A loose plastic block in an actuator's air chamber must not rattle between the two chamber floors. Each of its ends has a round pocket, 10 mm across at the mouth, 9.8 mm at the floor and 2 mm deep, and stands 0.2 mm from the chamber's floor; something springy in the pocket has to take up that gap, in greasy air at 5 to 60 °C. Yearly need: 40,000.

A plain disc does this, so it is cut from 2.5 mm nitrile sheet on a steel-rule die, with no mould to pay for. Nitrile stands the grease.

From pocket floor to chamber floor there are 2.2 mm, so the disc is squeezed by 0.3 mm, or 12%. That holds the block from both ends and still leaves some squeeze if the moulding is a little short.

The diameter is 9 mm. Pressed to 2.2 mm, the disc spreads to about 9.6 mm, which still fits the 9.8 mm pocket floor. A disc that filled the pocket from the start would have nowhere to go and would turn almost solid.

The part in build123d (millimetres):

```python
"""Holding rubber."""

from build123d import *

holder_d = 9
holder_t = 2.5
UP = (Align.CENTER, Align.CENTER, Align.MIN)

with BuildPart() as disc:
    Cylinder(holder_d / 2, holder_t, align=UP)

result = disc.part
```
